We need the inboard cover of a patrol robot's hub motor, 240 a year. It turns with the wheel, carries the inboard bearing and drives the brake. All distances run inboard from the tyre's middle plane.

- Steel rim: bore 146, end face at 22, six M4 threads on a 155 circle. A land of 142 bore starts at 19.
- Bearing 6004 (20 x 42 x 12) from 12 to 24, put in from the motor's side.
- Shaft seal 20 x 35 x 7 inboard of it, put in from the brake's side.
- Brake hub: its face at 33, centring bore 72, three M4 threads on a 60 circle, screwed from the motor's side.
- The coils reach 16. The tyre leaves room for 171 diameter out to its side face at 27.

The bearing takes half of a 700 N wheel shock, and the brake puts in 16 N m. Floors are mopped, so expect dust and splashes.

Bearing, seal, brake and rim must all run true to one axis, which makes this a lathe part. I turn it from 6061-T6 aluminium, with spigot, bearing seat and seal seat in one chucking, and anodise it against mop water.

The spigot is 145.94 in the 146 bore and ends at 19.5, half a millimetre before the land. The bearing seat is 41.98, so the ring sits 0.02 tight, and it opens toward the motor with a shoulder at 24. From the other side a 35 bore, 9 deep, takes the seal.

The web is 7.5 thick and clears the coils by 3.5. Toward the brake it rises to a 72 pilot that centres the hub. The flange is 170 across and 5 thick. Its six screws are countersunk, so nothing stands out beside the tyre. The brake's 16 N m put only 16/0.0775/6 = 34 N on each.

CAD program (CadQuery, mm):

```python
"""Inner cover. z = 0 is the tyre's middle plane and z runs outward, so distances inboard are negative."""

import math
import cadquery as cq

CLEAR = {3: 3.4, 4: 4.5, 5: 5.5, 6: 6.6, 8: 9}


def around(radius, count, first=0):
    return [(radius * math.cos(math.radians(first + 360 * k / count)), radius * math.sin(math.radians(first + 360 * k / count))) for k in range(count)]


def eased(profile):
    """The corners of a profile; a third number chamfers that corner."""
    points = []
    for k, (r, z, *edge) in enumerate(profile):
        for other in (profile[k - 1], profile[(k + 1) % len(profile)]) if edge else ():
            far = math.dist((r, z), other[:2])
            points.append((r + (other[0] - r) * edge[0] / far, z + (other[1] - z) * edge[0] / far))
        points += [] if edge else [(r, z)]
    return points


RIM_HALF = 22
COVER_D, COVER_FACE, COVER_SPIGOT, BOSS_END = 170, 27, 19.5, 12
COVER_SCREWS = around(77.5, 6)
BRAKE_HUB_SCREWS = around(30, 3, 90)
SEAL_FACE = -33
COVER_EDGE = [(72.97, COVER_SPIGOT, 0.6), (72.97, RIM_HALF), (COVER_D / 2, RIM_HALF, 0.3), (COVER_D / 2, COVER_FACE, 0.5)]
BRAKE_PILOT = 72
INNER_COVER = [(17.5, SEAL_FACE, 0.8), (17.5, -24), (20.99, -24), (20.99, -BOSS_END, 0.6), (25, -BOSS_END, 0.5), (25, -COVER_SPIGOT),
               *[(r, -z, *edge) for r, z, *edge in COVER_EDGE], (42, -COVER_FACE), (BRAKE_PILOT / 2, SEAL_FACE + 3), (BRAKE_PILOT / 2, SEAL_FACE, 0.4)]
COUNTERSINK = 9

outer_face = cq.Plane(origin=(0, 0, -COVER_FACE), xDir=(1, 0, 0), normal=(0, 0, -1))

disc = (
    cq.Workplane("XZ")
    .polyline(eased(INNER_COVER))
    .close()
    .revolve(360, (0, 0), (0, 1))
    .copyWorkplane(cq.Workplane(outer_face))
    .pushPoints(COVER_SCREWS)
    .cskHole(CLEAR[4], COUNTERSINK, 90, depth=6)
)

hub_holes = (
    cq.Workplane("XY", origin=(0, 0, SEAL_FACE))
    .pushPoints(BRAKE_HUB_SCREWS)
    .circle(CLEAR[4] / 2)
    .extrude(-COVER_SPIGOT - SEAL_FACE)
)

result = disc.cut(hub_holes)
```
